The main brush of a floor robot needs a stiff body inside its rubber sleeve. Measure z along its axis from the driven end.

The sleeve is 26 mm outside and covers z = 5 to 155; its bore follows your part. At the driven end the neck passes an arch, 11 mm wide at the neck and open below so that the brush can drop, between z = −0.5 and −2.7. Behind it a square socket of 7.2 mm opens at z = −2.9 and is 10.2 mm deep. At the far end a ball bearing 10 × 19 × 5 lies at z = 153 to 158, its outer ring turning with the brush. It sits on a fixed cap with a collar, 12.1 to 13.5 mm in radius and 228° long, that reaches to z = 157.3. The tunnel has a radius of 22 mm.

To come out, the brush shifts 7 mm away from the socket and then drops. It runs at 1,300 rpm, with 0.25 N m at a jam, and hair creeps toward the bearing. Yearly need: 100,000.

Removal sets the drive end: the square enters the socket by 6.8 mm, just less than the 7 mm shift. It is 7 mm wide with a chamfered tip, and a jam twists it with 250 / (0.208 × 6.9³) = 3.7 MPa, which ABS carries easily.

I mould the core hollow, with a wall of 2.7 mm; a solid bar of 23 mm would sink and warp. One long steel core draws out of the bearing's end, so bore and outside both widen that way by about 0.55°. The outside grows from 20.4 to 23.2 mm. The bore steps down in the neck and ends blind in the square, so no dust passes through.

The bearing is pressed in by 0.09 mm. Beside it a flange of 29 mm ends the sleeve and faces the cap's collar at 0.5 mm, and a rim turns inside the collar at 0.6 mm. Along the collar, hair has to go round both corners to reach the bearing.

CAD program (CadQuery, mm):

```python
"""Roller core."""

from math import radians, tan
import cadquery as cq

LEAST_DRAFT = 0.55
GRIP = 2.8
BEARING_PRESS = 0.09
BRUSH_END = 71.5
BRUSH_L = 158.0
SQUARE_AF = 7.0
SQUARE_L = 6.8
BRUSH_BOX_Y = 74.2
SLEEVE_Z = (5.0, BRUSH_L - 3)


def rise(angle):
    return tan(radians(angle))


def spun(section):
    """A section of (r, z), turned about z."""
    return cq.Workplane("XZ").polyline(section).close().revolve(360, (0, 0), (0, 1))


def seat(d, mouth, floor, draft=LEAST_DRAFT, lead=0.3):
    """Seat for what is pressed in: a lead-in, a drafted length, and a straight grip at the floor."""
    way, open_for = 1 if floor > mouth else -1, abs(floor - mouth) - GRIP
    wide = d / 2 + (open_for - lead) * rise(draft)
    return spun([(0, mouth), (wide + lead, mouth), (wide, mouth + way * lead), (d / 2, mouth + way * open_for), (d / 2, floor), (0, floor)])


CORE_D, NECK_END = (20.4, 23.2), BRUSH_END - BRUSH_BOX_Y + 0.2


def make_roller_core():
    start, end = SLEEVE_Z
    body = spun([
        (0, NECK_END), (4.9, NECK_END), (5, start), (CORE_D[0] / 2, start),
        (CORE_D[1] / 2, end), (14.5, end), (14.5, BRUSH_L - 1.2),
        (11.5, BRUSH_L - 1.2), (11.5, BRUSH_L), (0, BRUSH_L),
    ])
    square = (
        cq.Workplane(cq.Plane((0, 0, NECK_END), (1, 0, 0), (0, 0, -1)))
        .placeSketch(cq.Sketch().rect(SQUARE_AF, SQUARE_AF).vertices().fillet(0.8))
        .extrude(SQUARE_L + 0.4, taper=LEAST_DRAFT)
        .faces("<Z").edges().chamfer(0.4)
    )
    bore = spun([
        (0, -7.5), (1.4, -7.5), (1.5, 0), (2.4, 0), (2.5, start + 2.5),
        (7.5, start + 2.5), (8.9, BRUSH_L - 5), (0, BRUSH_L - 5),
    ])
    return (
        body.union(square)
        .cut(seat(19 - BEARING_PRESS, BRUSH_L, BRUSH_L - 5))  # bearing 6800
        .cut(bore)
    )


result = make_roller_core()
```
